Each end of a robot arm's upright tube, 100 × 60 mm with M6 threads at (±44, ±24) from its centre, needs a plate that also holds a belt pulley beside and in front of the tube. The pulley's bracket is fixed by two M6 screws at (−82, −40) and (−54, −40), and its belt pulls along the tube at (−68, −69) with up to 3 kN, tension included. At the upper end two M5 screws at (−54.5, ±7) tighten another belt, a sheet cover with inner faces at x = −118.5 and y = −94.5 is fastened to the plate, and a second tube slides past with its side at x = −35, in front of y = −60. The arm moves at 1 m/s, so weight counts; 400 a year.

The plate is a cap for the tube with an ear that reaches out to the pulley. The ear's neck decides the thickness. It is about 41 mm wide, or 30 mm after allowing for the tensioning holes, and the belt pulls 37 mm beyond it. That makes 111 N·m, and 12 mm of plate gives 6 × 111,000 / (30 × 144) = 154 MPa. The 6061-T6 yields at about 275 MPa, and steel would nearly triple the weight at the arm's ends.

The ear's inner edge lies at x = −46, so the sliding tube passes 11 mm away. Its other edges follow the cover, and the front edge touches the cover's inner face, where two M4 threads hold it.

The outline and holes are milled from plate, and the threads in the front edge are tapped in a jig. The same piece serves both ends.

CAD program (FreeCAD, mm):

```python
"""Stage plate."""

import math
import FreeCAD as App
import Part
from FreeCAD import Vector

SHEET = 1.5
BLOCK_20 = (44, 30, 78, 32, 36, 5, 6)
GUIDE_H = BLOCK_20[1]
JACK_Y = 7
JACK_Z = 4.5
MOUNT_FACE = -21
MOUNT_T = 16
ARM_X = 8
HEAD_Y = -714
STAGE_1 = (100, 60, 1154)
STAGE_PLATE_T = 12
DOUBLING_X, DOUBLING_Y = -60, -843
ARM_COVER_X = (-112, -43)
ARM_COVER_Y = -870
PITCH = {3: 0.5, 4: 0.7, 5: 0.8, 6: 1, 8: 1.25, 10: 1.5, 12: 1.75, 16: 2, 20: 2.5}
CLEAR = {3: 3.4, 4: 4.5, 5: 5.5, 6: 6.6, 8: 9, 10: 11, 12: 13.5, 16: 17.5}


def pm(v, about=0):
    return about - v, about + v


def rounded(*corners):
    """A polygon; a corner's third number is its radius."""
    points = [Vector(x, y, 0) for x, y, r in corners]
    arcs = []
    for i, (x, y, r) in enumerate(corners):
        p = points[i]
        a = (points[i - 1] - p).normalize()
        b = (points[(i + 1) % len(points)] - p).normalize()
        half = a.getAngle(b) / 2
        reach = r / math.tan(half)
        middle = p + (a + b).normalize() * (r / math.sin(half) - r)
        arcs.append((p + a * reach, middle, p + b * reach))
    edges = []
    for i, arc in enumerate(arcs):
        edges.append(Part.LineSegment(arcs[i - 1][2], arc[0]).toShape())
        edges.append(Part.Arc(*arc).toShape())
    return Part.Face(Part.Wire(edges))


def holes(places, d, depth):
    return [Part.makeCylinder(d / 2, depth + 2, Vector(x, y, -1)) for x, y in places]


def blind(place, way, d, depth, core, more):
    """A tapped or reamed hole, with the drilled hole and its point beyond."""
    hole = Part.makeCylinder(d / 2, depth, place, way)
    drilled = Part.makeCylinder(core / 2, depth + more, place, way)
    point = Part.makeCone(core / 2, 0, 0.3 * core, place + way * (depth + more), way)
    return hole.multiFuse([drilled, point]).removeSplitter()


def tapped(place, way, m, depth):
    return blind(place, way, m, depth, round(m - PITCH[m] + 0.001, 1), 3 * PITCH[m])


STAGE_1_BACK = HEAD_Y - GUIDE_H
STAGE_1_Y = STAGE_1_BACK - STAGE_1[1] / 2
STAGE_1_CORNERS = (pm(STAGE_1[0] / 2 - 6), pm(STAGE_1[1] / 2 - 6))


def make_stage_plate():
    w, d = STAGE_1[0] / 2, STAGE_1[1] / 2
    left, right, nose = ARM_COVER_X[0] + SHEET + 0.5 - ARM_X, ARM_COVER_X[1] + 5 - ARM_X, ARM_COVER_Y + SHEET - STAGE_1_Y
    profile = rounded((w, -d, 2), (w, d, 2), (-w, d, 2), (-w, 14, 8), (left, -20, 5), (left, nose, 3), (right, nose, 2), (right, -d, 7))
    plate = profile.extrude(Vector(0, 0, STAGE_PLATE_T))

    stage_seats = [(x, y) for x in STAGE_1_CORNERS[0] for y in STAGE_1_CORNERS[1]]
    bracket_y = DOUBLING_Y - MOUNT_FACE + MOUNT_T / 2 - STAGE_1_Y
    bracket_seats = [(x, bracket_y) for x in pm(14, DOUBLING_X - ARM_X)]
    jack_seats = [(-w - JACK_Z, y) for y in pm(JACK_Y)]
    cover_seats = [Vector(x, nose, STAGE_PLATE_T / 2) for x in pm(20, sum(ARM_COVER_X) / 2 - ARM_X)]

    cuts = holes(stage_seats + bracket_seats, CLEAR[6], STAGE_PLATE_T)
    cuts += holes(jack_seats, CLEAR[5], STAGE_PLATE_T)
    cuts += [tapped(place, Vector(0, 1, 0), 4, 9) for place in cover_seats]
    return plate.cut(cuts)


result = make_stage_plate()
Part.show(result)
```
